A pupil switches a small robot on by pushing this part onto the edge of its coin cell, and off by pulling it away. Take the cell's edge as zero.

The cell is 20 mm across and 3.2 thick. Its lid starts 1.15 in from the edge and stands 0.4 proud of the can. Lid and can must never be bridged. The body under the cell begins 5.8 in from the edge.

Two spring contacts go in, one for each face. Each has a root 3.6 wide (3.9 over barbs), 2.2 long and 0.15 thick, and a 2.6 wide leaf whose crest lies 4.6 ahead of the root and 0.7 to the side. The rate is 4.3 N/mm; aim for about 1 N. Solder tags run 1.7 behind the roots, with two 0.55 leads that need strain relief.

Off, it parks on two ribs, 3.1 over both and 3.6 long, its centre 3.3 above the table. 20,000 a year; moulds open straight.

The danger here is a short circuit, so the jaws come first. Their mouth is 3.3 mm for a 3.2 mm cell, and they reach 3.6 mm in to ride on the lid. The crests stand out of them by about 0.3 mm, less than the lid's 0.4 mm step, so a crest on its way in cannot touch lid and can together.

The sockets start 2.6 mm behind the cell's edge. That puts the crests 2.0 mm in, safely on the lid, with 0.25 mm of preload: 1.1 N each.

The body is ABS, injection moulded, 5.7 mm wide and 6.4 high. Parked, it clears the table by 0.45 mm. The mould parts where the sockets begin, so mouth and sockets each release along the pull. Grooves 3.7 mm wide let the barbs bite 0.1 mm a side.

Side walls run on 1.3 mm beside the tags. A 1.0 mm notch in them pinches both leads before the solder.

The model, in CadQuery:

```python
"""Cell clip. Pushed over the cell's edge either way up, it connects both poles. Its jaws ride on the lid before the crests come,
and these stand out of the jaws by less than the lid's step, so that neither can bridge lid and can."""

from math import radians, tan
import cadquery as cq

CELL_H = 3.2
LEAD_D = 0.55
STRIP_T = 0.15
LEAF_W, LEAF_L, LEAF_DIP = 2.6, 4.6, 0.7  # length and height of the crest; 4.3 N a mm
ROOT_W = 3.6
ROOT_L = 2.2
WALL, DRAFT, LEAD_IN = 1, 0.6, 0.3  # of the small mouldings
GROOVE_W, WAY_W = ROOT_W + 0.1, LEAF_W + 0.3  # the barbs bite 0.1 a side; the leaf passes freely
SOCKET_W = GROOVE_W + 2 * WALL
MOUTH, JAW_L, JAW_LEAD_IN = CELL_H + 0.1, 3.6, 0.5
CLIP_REACH, CLIP_PRELOAD = 2, 0.25  # the crests lie this far in from the cell's edge, and press with 1.1 N
GUARD_L, GUARD_CORNER = 1.3, 1  # the side walls run on beside the tags
PINCH = 2 * LEAD_D - 0.1  # a gap that grips both leads
CLIP_ROOT = LEAF_L - CLIP_REACH
CLIP_LEAF = CELL_H / 2 - CLIP_PRELOAD + LEAF_DIP
CLIP_H = 2 * (CLIP_LEAF + STRIP_T + WALL)

parting, rear = cq.Plane.named("YZ", (CLIP_ROOT, 0, 0)), CLIP_ROOT + ROOT_L
forward = cq.Plane(origin=(CLIP_ROOT, 0, 0), xDir=(0, 1, 0), normal=(-1, 0, 0))  # from the parting to the jaws
section = cq.Sketch().rect(SOCKET_W, CLIP_H).vertices().fillet(LEAD_IN)
clip = (
    cq.Workplane(parting)
    .placeSketch(section)
    .extrude(ROOT_L + GUARD_L, taper=DRAFT)
    .union(cq.Workplane(forward).placeSketch(section).extrude(CLIP_ROOT + JAW_L, taper=DRAFT))
)

# mouth, notches that grip the leads, and corners off the guards
jaw = MOUTH / 2 + JAW_L * tan(radians(DRAFT))
side = [(0, MOUTH / 2), (JAW_LEAD_IN - JAW_L, jaw), (-JAW_L, jaw + JAW_LEAD_IN)]
clip = clip.cut(
    cq.Workplane("XZ")
    .polyline(side + [(x, -z) for x, z in side[::-1]])
    .close()
    .pushPoints([(rear + GUARD_L, 0)])
    .rect(2 * PINCH, PINCH)
    .pushPoints([(rear + GUARD_L, -CLIP_H / 2), (rear + GUARD_L, CLIP_H / 2)])
    .polygon(4, 2 * GUARD_CORNER)
    .extrude(SOCKET_W, both=True)
)

# room for the leaves
clip = clip.cut(cq.Workplane(forward).rect(WAY_W, 2 * CLIP_H).extrude(CLIP_ROOT + JAW_L, taper=-DRAFT))

# sockets
clip = clip.cut(cq.Workplane(parting).rect(WAY_W, 2 * CLIP_LEAF).extrude(ROOT_L))
clip = clip.cut(
    cq.Workplane(parting)
    .rarray(1, 2 * CLIP_LEAF + STRIP_T, 1, 2)
    .rect(GROOVE_W, STRIP_T)
    .extrude(ROOT_L)
)

# room for the tags
clip = clip.cut(cq.Workplane("YZ", origin=(rear, 0, 0)).rect(GROOVE_W, 2 * CLIP_H).extrude(GUARD_L))

result = clip
```
